This is the longest cross bar of a triangular cooking shelf that sits over a wood fire. Pans stand on it, and food may touch it.

It lies level between two sides of the triangle, in their plane. Both sides are 8 mm mild steel rod. Each makes 60 degrees with your bar, and along your bar's axis their centrelines are 433.3 mm apart. Pans must slide from sides to bar without catching.

Worst load is a 5 kg pan on this bar alone, at mid-span: 50 N. Separately, one prong of a grill is wedged beneath it, 86 mm from one side's centreline, and pushes up with about 60 N.

No paint or zinc. One per shelf, 400 shelves a year.

Mild steel rod of 8 mm matches the sides, so all tops lie level and like metal is welded to like. The pan decides the size: 50 × 424 / 4 = 5,300 N·mm, which is 105 MPa in 8 mm rod. In 6 mm it would be 250 MPa, above the 235 MPa yield of S235. The prong's push gives less, about 80 MPa. The 235 MPa is for cold steel. At 500 °C about 180 MPa is left, and 8 mm still holds; at 600 °C, a dull red, it is about 110 MPa, and a 5 kg pan on this bar alone can make it sag. Such a pan must wait until the flames are down and the bar no longer glows.

The bar is sawn to 424.1 mm along its axis, which is the distance between centrelines less the half thickness of each side, measured along the bar. Both ends are mitred 30 degrees from square, so each lies flat along its side and leaves no wedge-shaped gap for the MIG weld to fill.

With coatings ruled out, it is seasoned with vegetable oil.

The part in CadQuery (millimetres):

```python
"""Shelf bar A."""

from math import cos, radians, tan
import cadquery as cq

SHELF_SIDE, SHELF_D, SHELF_BARS = 520, 8, 5


def cosd(angle):
    return cos(radians(angle))


def tand(angle):
    return tan(radians(angle))


CORNER_R = SHELF_SIDE / 2 / cosd(30)
BAR_PITCH = SHELF_SIDE * cosd(30) / (SHELF_BARS + 1)
BAR_YS = [-CORNER_R / 2 + (i + 1) * BAR_PITCH for i in range(SHELF_BARS)]


def span(y):
    """The clear length between the shelf's sides at y."""
    return 2 * (CORNER_R - y) * tand(30) - SHELF_D / cosd(30)


number = 1
d = SHELF_D
length = span(BAR_YS[number - 1])
mitre = 30

# The mitred outline, wider than the rod
long_x = length / 2 + d * tand(mitre)
short_x = length / 2 - d * tand(mitre)
outline = (
    cq.Workplane("XY", origin=(0, 0, -d))
    .polyline([(-long_x, -d), (long_x, -d), (short_x, d), (-short_x, d)])
    .close()
    .extrude(2 * d)
)

rod = (
    cq.Workplane("YZ", origin=(-length / 2 - 2 * d, 0, 0))
    .circle(d / 2)
    .extrude(length + 4 * d)
    .intersect(outline)
)

result = rod
```
